Fitters wire a robot's connector box through a hatch in its sloping front. This lid closes the hatch against cement dust and splashed water.

Requirements, measured from the hatch's centre:
- The opening is 300 mm wide and 132 high.
- Six M5 threads surround it, at 0 and 160 mm to either side, 75 mm above and below.
- A flat rubber gasket, 1.5 mm thick, will be cut to suit the lid.
- Sockets begin 92 mm below the centre, and the front's upper edge is 92 mm above it.
- Only screw and hand forces act on it. It is taken off with bare hands during service.
- 1,500 are needed a year.

A flat plate is enough, since the hatch's surround is flat and the gasket takes up small errors. I cut it by laser from 2 mm DC01 and powder-coat it.

At 340 x 168 mm it overlaps the opening by 20 mm at the ends and 18 mm above and below. The screws then pass roughly through the middle of the gasket's band, with at least 6 mm of rubber on both sides of each hole. A narrower rim would let the gasket tear out at the holes when it is squeezed. The lower edge lies 84 mm from the centre, 8 mm clear of the sockets.

The six holes are 5.5 mm, for M5 screws with a little play. Corners have a radius of 8 mm, and both outer edges are chamfered by 0.4 mm, because a fitter holds the lid by its rim.

CAD program (CadQuery, mm):

```python
"""Box lid."""

import cadquery as cq

EDGE_BREAK = 0.4  # round the plates that a hand meets
COVER_T = 2
LID = (340, 168, 8)
LID_SCREWS, LID_HOLE = [(x, y) for x in (-160, 0, 160) for y in (-75, 75)], 5.5


def break_outline(plate):
    """Chamfers the outer edges of a flat piece, on both sides."""
    return plate.faces("|Z").edges().chamfer(EDGE_BREAK)


length, width, corner_radius = LID
lid = (
    cq.Workplane("XY")
    .box(length, width, COVER_T, centered=(True, True, False))
    .edges("|Z")
    .fillet(corner_radius)
)
lid = break_outline(lid)

result = (
    lid.faces(">Z")
    .workplane(origin=(0, 0, 0))
    .pushPoints(LID_SCREWS)
    .hole(LID_HOLE)
)
```
